Inside an electrical cabinet, a steel mounting panel with drives and control gear stands off the back wall on four of these supports.

- The back wall is 2 mm steel sheet and must not be pierced, to keep dust out.
- The panel is 4 mm thick, with 9 mm holes. Its rear face lies 19 mm in front of the wall.
- The loaded panel weighs about 25 kg, a quarter on each support. The cabinet rides on a moving gantry.
- The panel must come out from the front with ordinary tools, many times over.
- 48 a year.

Since nothing may pass through the wall, the support is welded to its inner face and carries its own thread. I turn it from 25 mm S235 bar: 19 mm long, drilled and tapped M8 right through.

The load is small, about 61 N each, so the thin wall sets the diameter. A 25 mm boss spreads the weld over 79 mm of circumference, and gives the panel a broad face to be pulled against.

An M8 × 16 screw through the 4 mm panel finds 12 mm of thread, one and a half diameters, which stands repeated removal. The through hole is easy to tap and leaves no chips at the bottom.

The part in build123d (millimetres):

```python
"""Panel boss."""

from build123d import *

SKIN = 2
CABINET = (1070, 697, 330)
PANEL_T = 4
PANEL_Y = 305


def outline(points, plane=Plane.XY):
    """A sketch through corners (a, b) or rounded corners (a, b, radius)."""
    turn = sum(p[0] * q[1] - p[1] * q[0] for p, q in zip(points, [*points[1:], points[0]]))
    with BuildSketch(plane) as sketch:
        Polygon(*[p[:2] for p in points[::1 if turn > 0 else -1]], align=None)
        for a, b, radius in (p for p in points if len(p) > 2):
            fillet(sketch.vertices().sort_by_distance((a, b, 0))[0], radius)
    return sketch.sketch


def lathe(points, place=Location(), mode=Mode.ADD):
    """A body of revolution from (radius, z) corners, about the z axis of the place."""
    plane = Plane(place)
    revolve(outline(points, Plane(place * Plane.XZ.location)), Axis(plane.origin, plane.z_dir), mode=mode)


bore = 8
outside = 25
width = CABINET[2] - SKIN - PANEL_Y - PANEL_T

with BuildPart() as part:
    lathe([(bore / 2, 0), (outside / 2, 0), (outside / 2, width), (bore / 2, width)])

result = part.part
```
